Design the front left landing leg of a 10 kg delivery drone that touches down on hard ground at 1.5 m/s. Each of its four feet then sees 200 N, and this one should give way by at least 25 mm to soften the blow. Measured outboard of the centre plane, aft of the rotor centre and below the arms' plane, the leg bolts up against a seat that falls 40° outboard and 2° aft. The seat has M5 threads at (45, -98, 42) and (45, -74, 43), and two 4 mm dowels stand out of it at x 45, y -90.5 and -66.5. They are drawn from below before a leg is changed, and put back through the new one. The leg leaves the body through an opening from (66, -106) to (70, -50) and ends in a foot at (187, -242, 289). A carton hangs beside it, out to x 137 from 190 down. It lives in salt air and must be replaceable alone; 20 a year.

A leg that must both carry and give is a leaf spring, so I want the highest yield in a plain sheet: 7075-T6, 4 mm thick, laser-cut and anodised.

The foot stands 203 mm from the body's opening, so 200 N makes 41 N m there. The blade is about 43 mm wide across its sweep, with a modulus of 43 x 4² / 6 = 115 mm³: roughly 350 MPa if all of it bends the blade flatwise, against 503 at yield. The seat's edge will add to that, so the first leg gets a load test, which also checks the travel; I estimate 30 mm with the seat held still.

The knee turns 50° from the sloping blade to the upright foot. It is rolled to 40 mm inside, which stretches the outer skin by 2 / 42 = 4.8%. At 20 mm it would be 9%, more than this temper stands. A 40 mm blend eases the front edge into the root.

One dowel enters a round 4.03 mm hole and the other a slot 0.8 mm longer than wide. They take the twist, and a new leg still fits. A laser holds only about 0.1 mm, so it cuts both small, and they are then reamed and milled to width.

The part in build123d (millimetres):

```python
"""Front left leg. The origin is the rotor centre, in the arms' plane; x points outboard, y aft and z up, so the brief's depths are negative here."""

import math
from build123d import *

CLEAR = {3: 3.4, 4: 4.5, 5: 5.5}
SLOT_TRAVEL = 0.8  # of two locating pins, the second stands in a slot that points at the first and is so much longer than wide
LEG_T, LEG_X, FOOT_Z, FOOT_R = 4, 187, -289, 8
LEG_R = 40  # inside the knee, which is rolled across the grain; this hard temper cracks in a sharp one
FRONT_LEG = dict(slope=40, rake=2, knee=(-234, -159, 42), edges=((66, -106), (70, -50)), blend=40, foot=(-257, -228),
                 root=(-106, -61), heel=((57, -106), (62, -70)), screws=(-98, -74), dowels=(-90.5, -66.5), hole_l=15)
LEG_ROOT_X = 38
LEG_SEAT_X = 45
DOWEL_SLIP = 4.03


def sin(degrees):
    return math.sin(math.radians(degrees))


def cos(degrees):
    return math.cos(math.radians(degrees))


def tan(degrees):
    return math.tan(math.radians(degrees))


def hole_and_slot(pins, width):
    """Seats for two locating pins: the hole sets the place, and the slot only the direction."""
    hole, slot = (Vector(pin) for pin in pins)
    with BuildSketch() as seats:
        with Locations(hole):
            Circle(width / 2)
        SlotCenterPoint(slot, slot + (slot - hole).normalized() * SLOT_TRAVEL / 2, width)
    return seats.sketch


def knee_plane(leg):
    """At the corner of the left leg's knee: x points outward, y along the bend."""
    y, z, _ = leg["knee"]
    return Plane((LEG_X, y, z), x_dir=(1, 0, 0), z_dir=(0, sin(leg["rake"]), cos(leg["rake"])))


def knee_length(leg):
    """From the knee's corner to each end of its bend, at mid thickness."""
    return (LEG_R + LEG_T / 2) * tan((90 - leg["slope"]) / 2)


def leg_plane(leg):
    """The middle of the sloping blade: x runs up it from the bend, y aft, z down and inward."""
    knee = knee_plane(leg)
    up = knee.z_dir * sin(leg["slope"]) - knee.x_dir * cos(leg["slope"])
    return Plane(knee.origin + up * knee_length(leg), x_dir=up, z_dir=up.cross(knee.y_dir))


def on_blade(leg, x, y, lift=0):
    """The point over (x, y) on the blade's middle, or lifted off it."""
    plane = leg_plane(leg).offset(-lift)
    return Vector(x, y, plane.origin.Z - (Vector(x, y, plane.origin.Z) - plane.origin).dot(plane.z_dir) / plane.z_dir.Z)


def blade_outline(leg):
    (front, rear), chord = leg["edges"], leg["knee"][2]
    corners = (front, *((LEG_ROOT_X, y) for y in leg["root"]), rear)
    return [(0, -chord / 2), *(tuple(leg_plane(leg).to_local_coords(on_blade(leg, *corner)))[:2] for corner in corners), (0, chord / 2)]


def foot_outline(leg):
    """The upright part, along and across the bend from the knee's corner."""
    chord, sole = leg["knee"][2], (tuple(knee_plane(leg).to_local_coords(Vector(LEG_X, y, FOOT_Z)))[1:] for y in leg["foot"])
    return [(-chord / 2, -knee_length(leg)), *sole, (chord / 2, -knee_length(leg))]


def blade_sketch(leg):
    """The blade in its plane; an inside corner at its root is blended."""
    outline = blade_outline(leg)
    with BuildSketch() as blade:
        Polygon(*outline, align=None)
        if leg["blend"]:
            fillet(blade.vertices().sort_by_distance(outline[1])[0], leg["blend"])
    return blade.sketch


def seat_plane(leg):
    """The face of the seat that the leg is bolted up against; z points out of it."""
    return leg_plane(leg).offset(-LEG_T / 2)


def on_seat(leg, kind, side=1):
    """Where a leg's screws or dowels enter the seat; z points out of it."""
    down = seat_plane(leg).z_dir
    mouths = [on_blade(leg, LEG_SEAT_X, y, LEG_T / 2) for y in leg[kind]]
    return [Plane((side * mouth.X, mouth.Y, mouth.Z), z_dir=(side * down.X, down.Y, down.Z)) for mouth in mouths]


def leg_holes(leg, kind):
    return [tuple(leg_plane(leg).to_local_coords(mouth.origin))[:2] for mouth in on_seat(leg, kind)]


leg = FRONT_LEG
side = 1

knee = knee_plane(leg)
bend_start = knee.offset(-knee_length(leg))
dowel_seats = hole_and_slot(leg_holes(leg, "dowels"), DOWEL_SLIP)
with BuildPart() as part:
    with BuildSketch(Plane(knee.origin, x_dir=knee.y_dir, z_dir=knee.x_dir)) as upright:
        Polygon(*foot_outline(leg), align=None)
        fillet(upright.vertices().sort_by(Axis.Y)[:2], FOOT_R)
    extrude(amount=LEG_T / 2, both=True)
    with BuildSketch(bend_start):
        Rectangle(LEG_T, leg["knee"][2])
    revolve(axis=Axis(bend_start.origin - knee.x_dir * (LEG_R + LEG_T / 2), -knee.y_dir), revolution_arc=90 - leg["slope"])
    with BuildSketch(leg_plane(leg)):
        add(blade_sketch(leg))
        with Locations(*leg_holes(leg, "screws")):
            Circle(CLEAR[5] / 2, mode=Mode.SUBTRACT)
        add(dowel_seats, mode=Mode.SUBTRACT)
    extrude(amount=LEG_T / 2, both=True)
    if side < 0:
        mirror(about=Plane.YZ, mode=Mode.REPLACE)

result = part.part
```
